- Two of these, 17 mm apart face to face, make a free wheel that a robot's track runs round.
- Datum: the wheel's axis.
- Bearing, one per disc: 7 mm outside diameter, with a flange 8.2 mm across and 0.6 mm thick on the wheel's outer side. The body behind the flange is 1.9 mm long.
- Spacers: three brass hexagons, 4.7 mm across flats, tapped M3, on a radius of 8.5 mm.
- Track: its inner face passes 23.54 mm from the axis. Guide horns run between the discs and reach in to 18.9 mm.
- Load: 15 N of weight per wheel, plus about 12 N sideways in turns. The wheel at the track's end is also pulled by both runs of the track, with about 27 N together at the motor's peak torque.
- 16,000 discs a year; the whole robot must stay light.

At 16,000 a year a compound die pays: it pierces and blanks the disc in one stroke, so the rim and the holes stay concentric. Only the bearing's seat needs more accuracy, and it is reamed afterwards to 6.99 mm for a light press, with a 0.2 mm lead-in.

The bearing sets the thickness. Its 1.9 mm body just fits a 2 mm sheet, so nothing sticks out on the side where the horns run. The rim is 47 mm across and meets the track's inner face.

Three curved windows take about 2 g off each disc and leave a 5 mm rim. The screw holes, 3.2 mm across, lie on the spokes' centrelines with 3.4 mm of metal to the bearing, more than the sheet's thickness, as piercing needs. A 3 mm hole in one spoke lines up the two discs of a wheel. 5052-H32 blanks cleanly and is anodised.

The part in OpenSCAD (millimetres):

```openscad
// Wheel disc.

$fn = 192;
eps = 0.01;

DISC_D = 47;
DISC_T = 2;
SPOKE_R = 11.3;
RIM_R = 18.5;
SPOKE_GAP = 70;
SPOKE_FILLET = 1;
WHEEL_SCREW_R = 8.5;
WHEEL_MARK_R = 16.5;
MARK_D = 3;
DISC_HOLE_D = 3.2;
SEAT_LEAD_IN = 0.2;
BEARING_D = 7;
SEAT_D = BEARING_D - 0.01;  // N7, a light press on the MF74 bearing

function polar(r, degrees) = [r * cos(degrees), r * sin(degrees)];

module window() {
    offset(r = SPOKE_FILLET) offset(delta = -SPOKE_FILLET)
        intersection() {
            difference() {
                circle(r = RIM_R);
                circle(r = SPOKE_R);
            }
            polygon([[0, 0], for (s = [-1, 1]) polar(2 * RIM_R, s * SPOKE_GAP / 2)]);
        }
}

// Three curved windows, three screw holes, and the hole by which two discs are lined up.
module disc_openings(screw_r, mark_r) {
    for (a = [60, 180, 300])
        rotate(a) window();
    for (a = [0, 120, 240])
        rotate(a) translate([screw_r, 0]) circle(d = DISC_HOLE_D);
    translate([mark_r, 0]) circle(d = MARK_D);
}

// Bearing seat with a 45 degree lead-in at the top.
module bearing_seat() {
    seat_r = SEAT_D / 2;
    sink_r = BEARING_D / 2 + SEAT_LEAD_IN;
    rotate_extrude()
        polygon([
            [0, -eps],
            [seat_r, -eps],
            [seat_r, DISC_T - (sink_r - seat_r)],
            [sink_r + eps, DISC_T + eps],
            [0, DISC_T + eps]
        ]);
}

difference() {
    linear_extrude(DISC_T)
        difference() {
            circle(d = DISC_D);
            disc_openings(WHEEL_SCREW_R, WHEEL_MARK_R);
        }
    bearing_seat();
}
```
